Under the control box of a hanging greenhouse trap, something has to pull the box up its carrying rod and hold it there. 300 are needed a year.

- The rod is stainless, threaded M16, and comes out of a 16.5 mm hole in the box's flat underside. The thread runs on for 84 mm below it.
- Required pull: 5 kN, upward against the underside. Inside the box, a tube of 17 mm bore and 19 mm outside takes it.
- An M16 thin nut, 24 mm across flats, locks this part from below.
- A switch's flange comes to within 26 mm of the rod's axis on the underside. The switch stands 20 mm down; across from it a knob and a cable gland stand 16 and 25 mm down.
- The fitter tightens it from the side, since the box leaves no room for a socket.
- It is in plain view, in warm and wet air.

A round nut that is turned from the side answers this. I turn it from 6061 bar: stainless on a stainless thread tends to gall, and aluminium avoids that. Anodising protects it in the wet air.

At 46 mm across it passes the switch's flange with 3 mm to spare. The 5 kN goes through the box's floor into the tube right above, whose end of 57 mm² presses on the floor with about 88 MPa; the floor is 6061-T6, which yields at about 275 MPa. It is 25 mm high, which gives one and a half diameters of M16 thread in the softer metal.

Tightening to 5 kN takes about 16 N m. A hook spanner's pin in a 6 mm hole, 10 mm deep at mid height, then pushes with about 700 N, or 12 MPa on the hole's side. The hole stops 5 mm short of the thread. One hole would not be enough: switch, knob and gland stop the spanner's handle within half a turn, and there would be no second hole to move it to. So six such holes stand 60° apart at the same height: the handle needs a sixth of a turn at a time, and has it between switch and knob. At the holes' floors, nearly 8 mm of metal is left from one to the next. Both rims have 1 mm chamfers, since hands touch them.

The model, in CadQuery:

```python
"""Box boss. Screwed up the rod, it pulls the box up and holds it there. z = 0 is its lower end; its top, at z = 25, bears on the box's underside."""

import cadquery as cq

ROD_D = 16
BOSS_R = 23
BOSS_H = 25
BOSS_EDGE, BOSS_HOOK, BOSS_HOOK_DEPTH = 1, 6, 10

boss = (
    cq.Workplane("XY")
    .circle(BOSS_R)
    .extrude(BOSS_H)
    .edges("%CIRCLE")
    .chamfer(BOSS_EDGE)
    .faces(">Z")
    .workplane()
    .hole(ROD_D)
)

hook_hole = (
    cq.Workplane("ZX", origin=(0, BOSS_R, BOSS_H / 2))
    .circle(BOSS_HOOK / 2)
    .extrude(-BOSS_HOOK_DEPTH)
)

# Six, since the spanner's handle is stopped within half a turn
for a in range(0, 360, 60):
    boss = boss.cut(hook_hole.rotate((0, 0, 0), (0, 0, 1), a))

result = boss
```
